Rear half of a small camera housing on a robot's head. Datum: the front face on the camera's centreline, z forward, y up.

The front half ends at z = −15 in a rim 36 mm wide, from y = −23 to 22, with corner radii of 11 below and 3.5 above and a 1.6 mm wall. The camera's board is 22 mm square, with its back at z = −13.6 and holes at x = ±9, y = 8 and −10. The front half has bosses on the board's other side for four 1.7 × 8 mm tapping screws, which should enter them by 4 mm; the board is 1.6 thick. A connector stands 4 mm behind the board at y = −6. Its 2 mm lead has a plug that passes an 8 mm hole, then gets a grommet for a 2 mm wall.

The stand below has a slot along z, 4.6 wide and 2 deep, with its floor at y = −25.6. Its 2.2 mm screw comes up at z = −26. 500 a year.

Four screws can close the housing and clamp the board at once. Tubes run from the rear wall to the board's back, and press it on the front half's bosses. Each screw sits 16 mm behind the front face, so it passes 2.4 mm of plastic and the 1.6 mm board, and enters the boss by 4.

The shell is ABS, moulded with its opening at the rim, and narrows all the way back to z = −36, so it leaves the mould freely. A lip 1.2 mm high stands inside the front half's wall with 0.1 mm of play and lines up the halves. The wall is 2.9 mm thick at the rim to give that lip a footing.

Below, a keel 4.4 mm wide fits the stand's slot, so the camera can't turn on its one screw. The keel is 4.9 mm deep for the thread. Its pilot crosses the mould's draw and is drilled. The 8 mm lead hole faces the connector.

The part in FreeCAD (millimetres):

```python
"""Camera back."""

from math import pi, radians, tan

import FreeCAD as App
import Part
from FreeCAD import Vector

PCB_T = 1.6
MICRO_H = 25.5
ARM_TOP = 4.5
DRAFT = 0.5
PLAY = 0.1
YOKE_IN = 15.8
ARM_SUNK = 0.9
PILOT_22 = 1.75
TILT_Y = YOKE_IN + ARM_SUNK - ARM_TOP
CRADLE_TOP = 10.5
NECK_X = 7
NECK_H = 9.5
KEEL_W = 4.4
KEEL_H = 4.9
CAMERA_AT = (33, 45.5)
FACE_ROWS = [(0, 33, -18, 21, 9, 2), (-4.5, 34.5, -20.5, 21.4, 10, 2.6), (-15, 36, -23, 22, 11, 3.5)]
BACK_ROWS = [FACE_ROWS[-1], (-23, 35.4, -22.6, 19, 11, 5), (-30.5, 33, -21, 12, 11, 7), (-36, 26, -16.5, 3, 8, 7)]
CAMERA_WALL = 1.6
FACE_T = 2
LIP_H, LIP_LEAN = 1.2, 0.4  # the back's lip leans in a little more than the floor of the face's room
BACK_ROOM = [(BACK_ROWS[0][0], 2.9), (BACK_ROWS[1][0], 2.75), (-29.5, 1.8), (BACK_ROWS[-1][0] + FACE_T, 0.3)]
LENS_Y = -1
MODULE_HOLES = 18
MODULE_Z = -12
LEAD_Y = -6
LEAD_HOLE = 8


def rod(d, z0, z1, x=0, y=0):
    """A round boss or hole along z."""
    return Part.makeCylinder(d / 2, abs(z1 - z0), Vector(x, y, min(z0, z1)))


def drafted_rod(r, z0, z1, draft, x, y):
    """A round boss or hole that narrows from z0 up to z1."""
    height = z1 - z0
    return Part.makeCone(r, r - height * tan(radians(draft)), height, Vector(x, y, z0))


def corners(x, y):
    return [(a * x / 2, b * y / 2) for a in (1, -1) for b in (1, -1)]


CRADLE_FLOOR = TILT_Y - MICRO_H - 3 * PLAY
CRADLE_SLOPE = -CRADLE_FLOOR * tan(radians(DRAFT))  # how much lower the stand sits, by the draft of the part that carries it


def camera_section(row, inset=0.0):
    z, width, bottom, top, low, high = row
    x, y0, y1 = width / 2 - inset, bottom + inset, top - inset
    low, high = low - inset, max(high - inset, 0.6)
    rounds = [(x - high, y1 - high, high), (high - x, y1 - high, high), (low - x, y0 + low, low), (x - low, y0 + low, low)]
    arcs = [
        Part.ArcOfCircle(Part.Circle(Vector(cx, cy, z), Vector(0, 0, 1), r), i * pi / 2, (i + 1) * pi / 2)
        for i, (cx, cy, r) in enumerate(rounds)
    ]
    edges = []
    for arc, following in zip(arcs, arcs[1:] + arcs[:1]):
        edges += [arc.toShape(), Part.LineSegment(arc.EndPoint, following.StartPoint).toShape()]
    return Part.Wire(edges)


def keel_section(z, inset=0.0):
    x, y0, y1 = KEEL_W / 2 - inset, KEEL_Y + inset, KEEL_Y + KEEL_H - inset
    return Part.makePolygon([Vector(-x, y0, z), Vector(x, y0, z), Vector(x, y1, z), Vector(-x, y1, z), Vector(-x, y0, z)])


CAMERA_SPLIT = FACE_ROWS[-1][0]
CAMERA_SCREWS = [(x, LENS_Y + y) for x, y in corners(MODULE_HOLES, MODULE_HOLES)]
CAMERA_SEAT = MODULE_Z - PCB_T - 2.4
KEEL_Z = NECK_X - CAMERA_AT[0]
KEEL_Y = CRADLE_TOP - CRADLE_SLOPE + NECK_H - CAMERA_AT[1] - (CAMERA_SPLIT - KEEL_Z) * tan(radians(DRAFT))  # at the rim
drilled = True

rim, lip, end = BACK_ROWS[0], BACK_ROOM[0][1], BACK_ROWS[-1][0]
tubes = [drafted_rod(3.6, end, MODULE_Z - PCB_T, 1, x, y) for x, y in CAMERA_SCREWS]

room = Part.makeLoft([camera_section((z, *row[1:]), inset) for row, (z, inset) in zip(BACK_ROWS, BACK_ROOM)], True, True)
for tube in tubes:
    room = room.cut(tube)

part = Part.makeLoft([camera_section(row) for row in BACK_ROWS], True, False, False, 8)
part = part.cut(room)

lip_ring = Part.makeLoft(
    [camera_section(rim, CAMERA_WALL + PLAY), camera_section((CAMERA_SPLIT + LIP_H, *rim[1:]), CAMERA_WALL + PLAY + LIP_LEAN)],
    True,
    True,
)
lip_ring = lip_ring.cut(Part.Face(camera_section(rim, lip)).extrude(Vector(0, 0, LIP_H)))

above = Part.makeBox(60, 60, 10, Vector(-30, -30, CAMERA_SPLIT))
tube_ends = [tube.common(above) for tube in tubes]

keel_end = KEEL_Z - 3.5
keel = Part.makeLoft(
    [keel_section(CAMERA_SPLIT), keel_section(keel_end, (CAMERA_SPLIT - keel_end) * tan(radians(DRAFT)))], True, True
)

for piece in [lip_ring, *tube_ends, keel]:
    part = part.fuse(piece)

for x, y in CAMERA_SCREWS:
    part = part.cut(drafted_rod(1.95, end, CAMERA_SEAT, DRAFT, x, y))
    part = part.cut(rod(1.9, CAMERA_SEAT, MODULE_Z, x, y))
part = part.cut(rod(LEAD_HOLE, end, end + 2 * FACE_T, y=LEAD_Y))
if drilled:
    part = part.cut(Part.makeCylinder(PILOT_22 / 2, 2 * KEEL_H, Vector(0, KEEL_Y, KEEL_Z), Vector(0, 1, 0)))

result = part.removeSplitter()
Part.show(result)
```
